Glazed guard doors have a frame of two uprights and two cross members. This is the cross member, used at top and bottom of a left-hand and a right-hand door.

- The door is 410 mm wide outside, and its frame is 30 mm deep.
- Corners are joined by crimped angle keys, whose arms are 17 x 21 mm and reach 40 mm from the outer corner.
- The pane is 5 mm thick, set back 10 mm from the door's face. Its edge lies 22.5 mm inside the door's outer edge.
- At the top, a safety switch's striker is held by one M4 screw on the back, 45 mm from the door's free edge and 15 mm below its top.
- A 30 N magnet pulls on the striker.
- 80 a year.

A hollow aluminium profile, 30 x 30 mm, gives the key chamber and the pane groove in one length of stock, so the only work is sawing, drilling and tapping. The piece is 410 mm long outside. Both ends are mitred at 45 degrees, so that its chamber runs into the upright's and the key fits both.

The chamber is 17 x 21 mm, to suit the key. The groove is 5.4 mm wide, 0.2 mm more than the pane on each side, and starts 22 mm in from the outer edge. That leaves the pane's edge 0.5 mm of room and 7.5 mm of grip.

Only one striker is fitted to a door, but I drill and tap two M4 holes, one 45 mm from each end. One rail then serves either hand, top or bottom. The wall behind the chamber is 6.5 mm thick, which gives the screw 1.6 diameters of thread.

The model, in build123d:

```python
"""Sorter door rail."""

from build123d import *

UP, DOWN = Vector(0, 0, 1), Vector(0, 0, -1)
RIGHT = Vector(1, 0, 0)
BACK = Vector(0, 1, 0)
ORIGIN = [(0, 0, 0)]
CUT = Mode.SUBTRACT
WIDTH, DEPTH, ROOF = 1900, 1000, 1800
STEP = 950  # where the deck steps down
DECK = 850
LOW_DECK = 610
TUBE = 60
SPAN = DEPTH - 2 * TUBE
DOOR_GAP = 2
POST = 60
RAIL = 30
EAVES = ROOF - RAIL
PROCESS_SPAN, OPERATOR_SPAN = STEP - POST, WIDTH - STEP - 2 * POST
LEFT_TRANSOM, REAR_TRANSOM = 1250, 1120  # undersides
DOOR_PANE = 5
PANE_SET_BACK = 10
HINGE_GAP = 3.5
MEETING_GAP = {PROCESS_SPAN: 3, OPERATOR_SPAN: 3, SPAN: 6}
STRIKER_INSET = 45
KEY_ROOM = ((2.5, 19.5), (-23.5, -2.5))  # the door profile's chamber for corner keys
GUARD_DOORS = {  # the opening's width, and its lower edge
    "Front": (PROCESS_SPAN, DECK + RAIL), "Rear": (PROCESS_SPAN, REAR_TRANSOM + RAIL), "Left": (SPAN, LEFT_TRANSOM + RAIL),
    "Right": (SPAN, LOW_DECK + RAIL), "Sorter": (OPERATOR_SPAN, LOW_DECK + RAIL)}


def at(origin, z=UP, x=None):
    """A place with its z axis, and if it matters its x axis, along the given ways."""
    return Plane(origin, x_dir=x or (BACK if abs(Vector(z).X) > 0.9 else RIGHT), z_dir=z).location


def row(count, pitch):
    return [(k - (count - 1) / 2) * pitch for k in range(count)]


def block(x, y, z, mode=Mode.ADD, corner=0):
    """A block; each size is (from, to) or a centred length. corner rounds the edges along z."""
    (x0, x1), (y0, y1), (z0, z1) = [s if isinstance(s, tuple) else (-s / 2, s / 2) for s in (x, y, z)]
    with BuildSketch(Plane.XY.offset(z0)) as plan:
        with Locations(((x0 + x1) / 2, (y0 + y1) / 2)):
            if corner:
                RectangleRounded(x1 - x0, y1 - y0, corner)
            else:
                Rectangle(x1 - x0, y1 - y0)
    extrude(plan.sketch, z1 - z0, mode=mode)


def prism(points, length, plane=Plane.XY, corner=0, mode=Mode.ADD):
    with BuildSketch(plane) as outline:
        Polygon(*points, align=None)
        if corner:
            fillet(outline.vertices(), corner)
    extrude(outline.sketch, length, dir=plane.z_dir, mode=mode)


def rod(d, length, points=ORIGIN, way=UP, mode=Mode.ADD):
    with Locations(*[at(p, way) for p in points]):
        Cylinder(d / 2, length, align=(Align.CENTER, Align.CENTER, Align.MIN), mode=mode)


def drill(d, depth, points=ORIGIN, way=DOWN):
    """Plain holes; at a thread's diameter, holes that are tapped right through."""
    rod(d, depth, points, way, CUT)


def door_size(kind):
    span, foot = GUARD_DOORS[kind]
    return (span - MEETING_GAP[span]) / 2 - HINGE_GAP, EAVES - foot - 2 * DOOR_GAP


def door_member(length):
    """Mitred door profile along x: its outer edge on y = 0, its face on z = 0."""
    groove = (-PANE_SET_BACK - DOOR_PANE - 0.2, -PANE_SET_BACK + 0.2)
    prism([(-length / 2, 0), (length / 2, 0), (length / 2 - RAIL, RAIL), (RAIL - length / 2, RAIL)], RAIL, Plane.XY.offset(-RAIL))
    for y, z in (KEY_ROOM, ((22, RAIL), groove), ((22, 27.5), (-7.5, -2.5)), ((22, 27.5), (-27.5, -17.5))):
        block(length, y, z, CUT)


def door_rail(kind):
    width = door_size(kind)[0]
    door_member(width)
    drill(4, RAIL + KEY_ROOM[1][0], [(x, RAIL / 2, -RAIL) for x in row(2, width - 2 * STRIKER_INSET)], UP)


with BuildPart() as part:
    door_rail("Sorter")

result = part.part
```
